This is the roof of a floating pool robot, in full sun and splash. Keep its stern half light. Datum: x forward and y to port from the robot's middle, z up from its soles, in mm.

- Frame below: meets the deck at z 128, from x -221 to 174, y ±180.5; aft of x -152 its stern cover does. Eight screw towers end at z 134, at x -165, -80, 10 and 100, y ±152. On the two aft ones, collars 2 high centre the deck's bosses in seats 7.8 across, the starboard one 1 longer along y. Ribs of the frame rise to z 132 just inside the deck's rim.
- Solar panel: 323 x 327 x 3, 610 g, centred at x -12. Its junction box, 36 x 22 x 10, hangs at (-110, -125). Four foam tapes, 280 x 15 x 0.8, stick it down lengthwise at y ±49 and ±147.
- Handle: feet at z 150, screwed from below at (163.5, ±130) and (163, ±141.5), pulling 130 N.
- Control strip: 319 x 30 x 1, its face centred at x -193, z 152.5, sloping 18° sternward. Through it pass a 130 x 7 lens, a 17.4 button at y 92 and a 17.4 port cover at y -102. Under the lens a light guide, 125 x 2.4, reaches 3 further down. The port cover has a tab 4.5 wide that reaches 2.5 beyond its edge, sternward.
- The button's rim, 23 across and 2 thick, rests at z 137.2 and must be kept there.

50,000 a year.

The deck is seen from above and bakes in the sun, so I mould it in ASA from a polished cavity, with a 2.5 mm skin.

The panel lies in a recess with 0.6 mm round it. The recess floor is at z 150 and the rim at 158, so the panel's edge is sheltered. The floor is 3.5 mm thick toward the bow, where the handle pulls, and only 2.5 between x -168 and 9, which saves weight astern. Ribs cross under it, 8 mm deep and 9 where it is thin, at x -80, 10 and 100, in line with six of the screw bosses, and at y -75, 0 and 75. A window lets the junction box through.

Eight bosses reach down to the towers at z 134. They taper to 7.5 mm there, so the aft two enter their seats with 0.3 mm to spare.

Round the button, a sleeve ends at z 139.5, which is 0.3 mm above the rim. Its hole is 19.8 across, so the 23 mm rim cannot come out, yet the button is not clamped. The strip lies in a sloping bed 1 mm deep, flush with the deck.

The part in FreeCAD (millimetres):

```python
"""Deck."""

import math
import FreeCAD as App
import Part
from FreeCAD import Vector

WALL, SKIN = 3.5, 2.5  # the deck's floor; its skin elsewhere
DRAFT = 1
LEAST_DRAFT = 0.6
GAP = 0.3  # between mouldings
PILOT = {2.2: 1.75, 2.9: 2.3, 3.5: 2.8}
CLEAR = {2.2: 2.6, 2.9: 3.4, 3.5: 4.2}
BOSS = {2.2: 5, 2.9: 6.6, 3.5: 7.6}
FULLNESS = 0.78
CREASE = (128, -221, 174, 180.5, (95, 52), (70, 42))
NECK = (146, -212, 170, 171.5, (86, 38), (60, 34))
DECK_ROWS = [CREASE, NECK, (160, -211.5, 169.5, 171, (86, 38), (60, 34))]
DECK_TOP = 158
PANEL_Z = 150
RECESS = (-174, 150, 164, (40, 22), (28, 16))
DECK_BOSSES, TOWER_Z = [(x, 152) for x in (-165, -80, 10, 100)], 134
DECK_RIBS_X, DECK_RIBS_Y = (-80, 10, 100), (-75, 0, 75)
JUNCTION, JUNCTION_SIZE = (-110, -125), (36, 22, 10)  # under the panel
THIN_DECK_X = (-168, 9)  # the deck's floor is only a skin here, which lightens the stern
STRIP_X, STRIP_EDGE_X, STRIP_SLOPE = -193, -176, 18
STRIP_SIZE, STRIP_T = (319, 30), 1
LENS_SIZE = (130, 7)
BUTTON_Y, PORT_Y, BUTTON_D = 92, -102, 17.4  # the power button stands nearer the middle than the charging port
BUTTON_RIM = (23, 2)  # across and thick; a sleeve of the deck keeps it down
TETHER_TAB = (4.5, 2.5)
HANDLE_HALF = [(204, 62, 400), (196, 126, 80), (169, 162, 50), (145, 169)]
GRIP_HALF_W, GRIP_INNER_X, GRIP_FLARE = 117, 170, 12  # the opening widens toward the panel
HANDLE_SCREWS = [(163.5, 130), (163, 141.5)]
BOX_ROWS = [(13, -185, -136, 94), (68, -201.2, -135.1, 103), (80, -201.5, -134.9, 112), (134, -202.5, -134, 113)]
LID_Z = BOX_ROWS[-1][0]
LID_T = 3.2


def rise(length, degrees=DRAFT):
    return abs(length) * math.tan(math.radians(degrees))


def point(axis, level, u, v):
    """A point of the plane square to that axis; u and v run along the other two axes, in the order x, y, z."""
    return Vector(*{"x": (level, u, v), "y": (u, level, v), "z": (u, v, level)}[axis])


def outline(corners, axis="z", level=0):
    """A closed wire through the corners, rounded where they have a radius."""
    at = [point(axis, level, *c[:2]) for c in corners]
    turns = []
    for k, here in enumerate(at):
        radius = corners[k][2] if len(corners[k]) > 2 else 0
        back = (at[k - 1] - here).normalize()
        on = (at[(k + 1) % len(at)] - here).normalize()
        half = math.acos(back.dot(on)) / 2
        leg = radius / math.tan(half)
        middle = None
        if radius:
            middle = here + (back + on).normalize() * (radius / math.sin(half) - radius)
        turns.append((here + back * leg, middle, here + on * leg))
    edges = []
    for (start, middle, end), following in zip(turns, turns[1:] + turns[:1]):
        if middle is not None:
            edges.append(Part.Arc(start, middle, end).toShape())
        if (following[0] - end).Length > 1e-6:
            edges.append(Part.LineSegment(end, following[0]).toShape())
    return Part.Wire(edges)


def inset(corners, by):
    """The same outline, moved inward."""
    at = [Vector(c[0], c[1], 0) for c in corners]
    way = math.copysign(1, sum(a.cross(b).z for a, b in zip(at, at[1:] + at[:1])))
    moved = []
    for k, here in enumerate(at):
        before = (here - at[k - 1]).normalize()
        after = (at[(k + 1) % len(at)] - here).normalize()
        new = here + Vector(-before.y - after.y, before.x + after.x, 0) * (way * by / (1 + before.dot(after)))
        radius = max(corners[k][2] - by * math.copysign(1, before.cross(after).z * way), 0.4) if len(corners[k]) > 2 else 0
        moved.append((new.x, new.y, radius) if radius else (new.x, new.y))
    return moved


def rect(u0, u1, v0, v1, radius=0):
    return [(u, v, radius) if radius else (u, v) for u, v in ((u0, v0), (u1, v0), (u1, v1), (u0, v1))]


def oblong(u, v, du, dv):
    return rect(u - du / 2, u + du / 2, v - dv / 2, v + dv / 2, min(du, dv) / 2)


def ruled(wires):
    return Part.makeLoft(list(wires), True, True)


def drafted(corners, axis, start, end, draft=DRAFT):
    """The outline at start, carried to end; it narrows by the draft on its way."""
    if not draft:
        return Part.Face(outline(corners, axis, start)).extrude(point(axis, end - start, 0, 0))
    return ruled([outline(corners, axis, start), outline(inset(corners, rise(end - start, draft)), axis, end)])


def post(u, v, d, axis, start, end, draft=DRAFT):
    """A round boss or hole, d across at start."""
    base, way = point(axis, start, u, v), point(axis, end - start, 0, 0)
    if not draft:
        return Part.makeCylinder(d / 2, abs(end - start), base, way)
    return Part.makeCone(d / 2, d / 2 - rise(end - start, draft), abs(end - start), base, way)


def pin(u, v, d, axis, start, end):
    return post(u, v, d, axis, start, end, 0)


def pilot(u, v, size, axis, mouth, end):
    """The cored hole for a tapping screw."""
    return post(u, v, PILOT[size], axis, mouth, end, LEAST_DRAFT)


def block(x0, x1, y0, y1, z0, z1):
    return Part.makeBox(x1 - x0, y1 - y0, z1 - z0, Vector(x0, y0, z0))


def pair(*shapes):
    """Port features, and the same to starboard."""
    return [s for shape in shapes for s in (shape, shape.mirror(Vector(0, 0, 0), Vector(0, 1, 0)))]


def midpoint(edge):
    return edge.valueAt(edge.getParameterByLength(edge.Length / 2))


def creases(shape, above):
    """The edges above that height at which two faces meet at 25 degrees or more."""
    faces = [(face, face.Edges) for face in shape.Faces]

    def sharp(edge):
        middle = midpoint(edge)
        normals = [face.normalAt(*face.Surface.parameter(middle))
                   for face, edges in faces if any(edge.isSame(other) for other in edges)]
        return len(normals) == 2 and math.degrees(normals[0].getAngle(normals[1])) > 25
    return [edge for edge in shape.Edges if min(v.Z for v in edge.Vertexes) > above and sharp(edge)]


def plan(z, stern, bow, half, stern_corner, bow_corner, wall=0):
    """An outline of the upper body seen from above: straight sides and full, flowing corners."""
    edges, ends = [], []
    for x, side, way, (along, across) in ((bow - wall, 1, -1, bow_corner), (stern + wall, 1, 1, stern_corner),
                                          (stern + wall, -1, 1, stern_corner), (bow - wall, -1, -1, bow_corner)):
        corner = Vector(x, side * (half - wall), z)
        a, b = (corner - Vector(0, side * (across - 0.8 * wall), 0),
                corner + Vector(way * (along - 0.8 * wall), 0, 0))[::-side * way]
        ends.append((a, b))
        curve = Part.BezierCurve()
        curve.setPoles([a, a + (corner - a) * FULLNESS, b + (corner - b) * FULLNESS, b])
        edges.append(curve.toShape())
    return Part.Wire([e for k, curve in enumerate(edges)
                      for e in (curve, Part.LineSegment(ends[k][1], ends[(k + 1) % 4][0]).toShape())])


def flowing(rows, wall=0):
    return ruled(plan(*row, wall) for row in rows)


STRIP_Z = DECK_TOP - rise(STRIP_EDGE_X - STRIP_X, STRIP_SLOPE)
STRIP = App.Placement(Vector(STRIP_X, 0, STRIP_Z), App.Rotation(Vector(0, 1, 0), -STRIP_SLOPE))  # the middle of the control strip's face


def foot_outline(aft):
    """The room of the handle's port foot in plan, from x = aft forward."""
    flare = GRIP_FLARE * (GRIP_INNER_X - aft) / (GRIP_INNER_X - RECESS[1])
    return [(aft, GRIP_HALF_W + flare), (GRIP_INNER_X, GRIP_HALF_W), (200, GRIP_HALF_W), (200, 200), (aft, 200)]


def deck_body(wall=0):
    slope = rise(STRIP_EDGE_X + 240, STRIP_SLOPE) + 0.35 * wall
    side_view = [(-240, 100), (-240, DECK_TOP - slope), (STRIP_EDGE_X + wall, DECK_TOP, 10), (163, DECK_TOP, 16), (185, 133), (185, 100)]
    body = flowing(DECK_ROWS, wall).common(drafted(inset(side_view, wall), "y", -200, 200, 0))
    # the panel's recess and the seats of the handle's feet
    sunk = PANEL_Z - WALL * wall / SKIN
    body = body.cut(ruled([plan(sunk, *RECESS, -wall), plan(DECK_TOP + 1, *RECESS, -wall - 0.6)]))
    if not wall:
        body = body.makeFillet(2, [e for e in creases(body, NECK[0] + 0.5) if midpoint(e).z > PANEL_Z + 1])
    return body.cut(pair(drafted(inset(foot_outline(HANDLE_HALF[-1][0]), -GAP - wall), "z", sunk, DECK_TOP + 1, -DRAFT)))


def tether_notch(wider):
    """The room of the port cover's tab, from the cover's middle aft."""
    width, reach = TETHER_TAB
    return rect(-BUTTON_D / 2 - reach - wider, 0, -width / 2 - wider, width / 2 + wider, 1.5)


ceiling = PANEL_Z - WALL
deck = deck_body().cut(deck_body(SKIN))
deck = deck.cut(drafted(rect(*THIN_DECK_X, -DECK_BOSSES[0][1] + 6, DECK_BOSSES[0][1] - 6, 10), "z", ceiling, PANEL_Z - SKIN, 60))

# ribs and bosses under the panel
deck = deck.fuse([drafted(rect(x - 1, x + 1, -DECK_BOSSES[0][1], DECK_BOSSES[0][1]), "z", ceiling + 1.5, ceiling - 8) for x in DECK_RIBS_X]).removeSplitter()
deck = deck.fuse([drafted(rect(-120, 140, y - 1, y + 1), "z", ceiling + 1.5, ceiling - 8) for y in DECK_RIBS_Y]).removeSplitter()
deck = deck.fuse(pair(*[post(x, y, BOSS[3.5] + 0.4, "z", ceiling + 1.5, TOWER_Z) for x, y in DECK_BOSSES])).removeSplitter()
deck = deck.cut(pair(*[pilot(x, y, 3.5, "z", TOWER_Z, ceiling + 1) for x, y in DECK_BOSSES],
                     *[pin(x, y, CLEAR[2.9], "z", ceiling - 1, PANEL_Z + 1) for x, y in HANDLE_SCREWS]))
half_x, half_y = (JUNCTION_SIZE[0] + 3) / 2, (JUNCTION_SIZE[1] + 3) / 2
deck = deck.cut(drafted(rect(JUNCTION[0] - half_x, JUNCTION[0] + half_x, JUNCTION[1] - half_y, JUNCTION[1] + half_y, 3), "z", ceiling, PANEL_Z, 0))

# bed of the control strip, with the holes for lens, button and charging port
across = STRIP_SIZE[1] * math.cos(math.radians(STRIP_SLOPE)) + 0.8
bed = drafted(oblong(STRIP_X + 0.15, 0, across, STRIP_SIZE[0] + 0.6), "z", 140, 165, 0)
deck = deck.cut(bed.common(block(-30, 30, -180, 180, -STRIP_T, 5).transformed(STRIP.toMatrix())))
trap = LID_Z + LID_T + BUTTON_RIM[1] + GAP  # the sleeve over the button's rim
sleeve = post(STRIP_X, BUTTON_Y, BUTTON_RIM[0] + 0.4, "z", trap, 160, -LEAST_DRAFT)
sleeve = sleeve.common(block(-30, 30, -180, 180, -30, -STRIP_T - 0.5).transformed(STRIP.toMatrix()))
deck = deck.fuse(sleeve).removeSplitter()
deck = deck.cut([drafted(oblong(STRIP_X + 0.8, 0, 4.4, LENS_SIZE[0] - 3), "z", 140, 165, 0),
                 post(STRIP_X, BUTTON_Y, BUTTON_D + 2.4, "z", trap, 165, LEAST_DRAFT),
                 pin(STRIP_X, PORT_Y, BUTTON_D + 4, "z", 140, 165),
                 drafted(tether_notch(1.5), "z", 140, 165, 0).translated(Vector(STRIP_X, PORT_Y, 0))])

result = deck.removeSplitter()
Part.show(result)
```
